- Houses and cools the motor driver board of an outdoor vehicle.
- Datum: middle of the mounting face; X across, Y along, Z up.
- Board: 98 x 130 x 1.6 mm, parts facing down. Six M3 screws from above, into nuts pressed into the board, at X ±44.8, Y −50, 0 and 50.
- Heat leaves by two soft pads on the board's bare side, 3.5 mm thick free and 3 mm fitted.
- Leads pass out at both ends, centred at Z 13.
- End covers with foam seals: M3 screws at X ±46, Z 5.5 and 39.
- Floor: M4 screws from below at X ±58, Y ±50, through 1.9 mm sheet.
- Neighbours: a contactor at X −65 and a battery at X 66.
- Splashes and dust; no fan.
- 300 a year.

Heat and splashes together suggest a closed metal tube with fins. I draw it as one hollow 6063-T6 profile, so seals are needed only at the two ends and under the heads of the board's screws. At 134 mm a piece, the year's need is 40 m. After sawing, it is drilled, tapped and anodised black.

The section does the board's mounting. Ledges hold it 3 mm under the 3 mm roof, which squeezes the pads to size. Runners below leave a 2.8 mm slot, so the board slides in 1.2 mm low. Its pads then pass under the roof without rubbing, and the screws draw it up.

Thirteen fins, 7 mm high, stand on the roof. Two outer ribs, 8 mm wide, take the board's screws and the upper cover screws; bosses in the lower corners take the others.

Feet 5 mm thick give the M4 screws their thread. They make the case 128 mm wide, inside the 131 mm between contactor and battery.

CAD program (CadQuery, mm):

```python
"""Driver case."""

import cadquery as cq

SIDES = (-1, 1)
M3_HOLE = 3.4
M3_DRILL = 2.5
CASE_W, CASE_L, CASE_H, CASE_WALL, ROOF_T = 104, 134, 38, 2.5, 3
FOOT_W, FOOT_T, FOOT_HOLE_X, FOOT_HOLE_Y = 12, 5, 58, 50
FIN_H, FIN_T, FIN_PITCH, FINS, EDGE_FIN_T = 7, 2, 6, 13, 8
LEDGE_FROM, LEDGE_H, RUNNER_W, RUNNER_T, RUNNER_DROP = 42.5, 3, 1.8, 1.5, 1.2  # the board slides in on the runners and is drawn up to the ledges
BOARD_T = 1.6
BOARD_HOLE_X = 44.8
BOARD_HOLE_YS = (-50, 0, 50)
BOARD_Z = CASE_H - ROOF_T - LEDGE_H  # its bare side, above the case's feet
PORT_X, PORT_ZS, PORT_THREAD, PORT_BOSS = 46, (5.5, 39), 7, 3.5  # screws of the end plates
BOARD_HOLES = [(side * BOARD_HOLE_X, y) for side in SIDES for y in BOARD_HOLE_YS]
PORTS = [(side * PORT_X, z) for side in SIDES for z in PORT_ZS]


def case_profile():
    """The hollow extruded profile: X across, Z up from the feet."""
    inside, runner = CASE_W / 2 - CASE_WALL, BOARD_Z - BOARD_T - RUNNER_DROP
    boss_x, boss_z = PORT_X - PORT_BOSS, PORT_ZS[0] + PORT_BOSS
    room = [(boss_x, CASE_WALL), (boss_x, boss_z), (inside, boss_z), (inside, runner - RUNNER_T), (inside - RUNNER_W, runner - RUNNER_T), (inside - RUNNER_W, runner), (inside, runner),
            (inside, BOARD_Z), (LEDGE_FROM, BOARD_Z), (LEDGE_FROM, CASE_H - ROOF_T)]
    roof = cq.Workplane("XY", origin=(0, 0, CASE_H))
    return (
        cq.Workplane("XY")
        .box(CASE_W, CASE_L, CASE_H, centered=(True, True, False))
        .union(cq.Workplane("XY").box(CASE_W + 2 * FOOT_W, CASE_L, FOOT_T, centered=(True, True, False)))
        .union(roof.rarray(FIN_PITCH, 1, FINS, 1).rect(FIN_T, CASE_L).extrude(FIN_H))
        .union(roof.rarray(2 * BOARD_HOLE_X, 1, 2, 1).rect(EDGE_FIN_T, CASE_L).extrude(FIN_H))
        .cut(
            cq.Workplane("XZ")
            .polyline(room + [(-x, z) for x, z in reversed(room)])
            .close()
            .extrude(CASE_L / 2, both=True)
        )
        .edges("|Y")
        .fillet(0.5)
    )


case = (
    case_profile()
    .cut(cq.Workplane("XY").rarray(2 * FOOT_HOLE_X, 2 * FOOT_HOLE_Y, 2, 2).circle(2).extrude(FOOT_T))
    .cut(cq.Workplane("XY", origin=(0, 0, BOARD_Z)).pushPoints(BOARD_HOLES).circle(M3_HOLE / 2).extrude(CASE_H))
)
for end in SIDES:
    ports = cq.Workplane("XZ", origin=(0, end * CASE_L / 2, 0)).pushPoints(PORTS)
    case = case.cut(ports.circle(1.5).extrude(end * PORT_THREAD))
    case = case.cut(ports.circle(M3_DRILL / 2).extrude(end * (PORT_THREAD + 2)))

result = case
```
